Design the piece that clamps the outer ring of a motor's front bearing, 90 mm outside, into its iron housing, so that a 490 N knock along the shaft cannot shift the rotor. Measured rearward from the bearing's rear face, the housing's hub ends at 1.8 mm, and three M6 screws come through it from the front on a 114 mm circle, at 30, 150 and 270 degrees, and end at 9 mm; the bearing's shield and inner ring lie within 80 mm diameter and must stay free. The winding surrounds the place from 132 mm diameter outward, the turning rotor begins at 13 mm, and 2,000 pieces are needed a year.

The screws arrive from the front and nobody can reach a nut behind, so the retainer itself carries the threads. I make it of C45, turned from tube, tapped and zinc plated.

A pilot of 89.95 mm enters the bearing's seat. It is 2 mm long where the hub leaves 1.8, so the plate stands 0.2 mm off the hub and the screws clamp the bearing instead of the casting. The 80 mm bore keeps the pressure on the outer ring.

The plate is 7 mm thick, which gives M6 seven turns of thread, and it ends at 9 mm, flush with the screws and 4 mm short of the rotor. Its outside is 126 mm: 3 mm of steel beyond each thread, and 3 mm of air to the winding.

CAD program (build123d, mm):

```python
"""Bearing retainer."""

import math
from build123d import *

SLIP = 0.05  # a pilot's clearance, off the inner piece
LEAD_IN = 0.5
RETAINER_PCD = 114
RETAINER_ANGLE = 30
FRONT_BEARING = (40, 90, 23)
RETAINER_PILOT = 2
RETAINER_THICK = 7
RETAINER_D = 126
RETAINER_BORE = 80


def C(size):
    """A chamfered corner of an outline."""
    return chamfer, size


def polar(radius, angle):
    return radius * math.cos(math.radians(angle)), radius * math.sin(math.radians(angle))


def bolt_circle(pcd, count, angle=0):
    return [polar(pcd / 2, angle + 360 * k / count) for k in range(count)]


RETAINER_HOLES = bolt_circle(RETAINER_PCD, 3, RETAINER_ANGLE)


def outline(points, plane=Plane.XY):
    """A face through corner points (u, v), each with its chamfer C() if it has one."""
    with BuildSketch() as face:
        Polygon(*[point[:2] for point in points], align=None)
        for u, v, *treatment in points:
            for operation, size in treatment:
                operation(face.vertices().sort_by_distance((u, v, 0))[0], size)
    return plane * face.sketch


def half_section(points):
    """The half section of a round piece, through points (radius, z)."""
    return outline(points, Plane.XZ)


RETAINER_SECTION = [((FRONT_BEARING[1] - SLIP) / 2, 0, C(LEAD_IN)), ((FRONT_BEARING[1] - SLIP) / 2, RETAINER_PILOT), (RETAINER_D / 2, RETAINER_PILOT, C(LEAD_IN)),
                    (RETAINER_D / 2, RETAINER_PILOT + RETAINER_THICK, C(LEAD_IN)), (RETAINER_BORE / 2, RETAINER_PILOT + RETAINER_THICK, C(LEAD_IN)), (RETAINER_BORE / 2, 0, C(LEAD_IN))]

with BuildPart() as retainer:
    revolve(half_section(RETAINER_SECTION), axis=Axis.Z)
    with Locations(*RETAINER_HOLES):
        Hole(6 / 2)

result = retainer.part
```
